The control units of a mobile electrical cabinet need a carrier on four M4 posts, 40 mm above the floor plate, at (0, 0), (258, 12), (0, 356) and (258, 356) mm, with x to the right and y to the rear. Each unit has two M4 screws in line along y about its centre: a computer, 140 x 150, at (176, 86), screws 164 apart; two servo drives, 90 x 100, at (46, 62) and (46, 198), 114 apart; a safety relay at (42, 316), 76 apart; and a motion controller at (166, 322), 60 apart; a circuit board centred on (170, 230) stands on M3 posts in a 130 x 70 pattern. Together they weigh about 2.5 kg, cooling air rises from below, the room runs from x = -28 to 285 and y = -16 to 380, and 40 are needed a year.

Many holes in one plane and a light load call for a flat plate: 5052 sheet, 278 x 376 mm, laser-cut and then drilled. There are no folds, so a moved unit only changes cut-outs and holes.

Once the plate stands on its posts, nobody can hold a nut in the 40 mm below. The ten M4 and four M3 holes are therefore tapped in the plate itself. At 4.76 mm thick it gives an M4 nearly seven turns, more than one screw diameter. The four post holes are plain, 4.5 mm.

Computer and servo drives give off the most heat and would cover the plate. Each has a window below it, 110 x 120 and 60 x 70 mm, which leaves 15 mm of plate under every edge of the case. Relay and motion controller are small and get none.

The model, in CadQuery:

```python
"""Control tray. The brief's (0, 0) lies at x = 180, y = 518 here, and the plate's underside at z = 0."""

import cadquery as cq

CLEAR = {3: 3.4, 4: 4.5, 5: 5.5, 6: 6.6, 8: 9, 10: 11}
TRAY_T = 4.76
TRAY_X = (170, 448)
TRAY_Y = (508, 884)
TRAY_POSTS = [(180, 518), (438, 530), (180, 874), (438, 874)]
EAR = 7  # from an electric unit's case to its screws
UNITS = {  # width, length, height, and places
    "Computer": (140, 150, 50, [(356, 604)]),
    "Servo drive": (90, 100, 34, [(226, 580), (226, 716)]),
    "Safety relay": (45, 62, 110, [(222, 834)]),
    "Motion controller": (130, 46, 28, [(346, 840)]),
}
IO_AT = (350, 748)
IO_HOLES = (130, 70)


def unit_screws(name):
    _, length, _, spots = UNITS[name]
    return [(x, y + side * (length / 2 + EAR)) for x, y in spots for side in (1, -1)]


sheet = (
    cq.Workplane("XY", origin=(TRAY_X[0], TRAY_Y[0], 0))
    .box(TRAY_X[1] - TRAY_X[0], TRAY_Y[1] - TRAY_Y[0], TRAY_T, centered=False)
    .edges("|Z")
    .fillet(12)
)

for width, length, _, spots in UNITS.values():
    if min(width, length) > 80:
        window = (
            cq.Workplane("XY")
            .pushPoints(spots)
            .rect(width - 30, length - 30)
            .extrude(TRAY_T)
            .edges("|Z")
            .fillet(10)
        )
        sheet = sheet.cut(window)  # air to the unit's underside

screws = [p for name in UNITS for p in unit_screws(name)]

result = (
    sheet.faces(">Z")
    .workplane(origin=(0, 0, 0))
    .pushPoints(TRAY_POSTS)
    .hole(CLEAR[4])
    .pushPoints(screws)
    .hole(4)
    .center(*IO_AT)
    .rarray(*IO_HOLES, 2, 2)
    .hole(3)
)
```
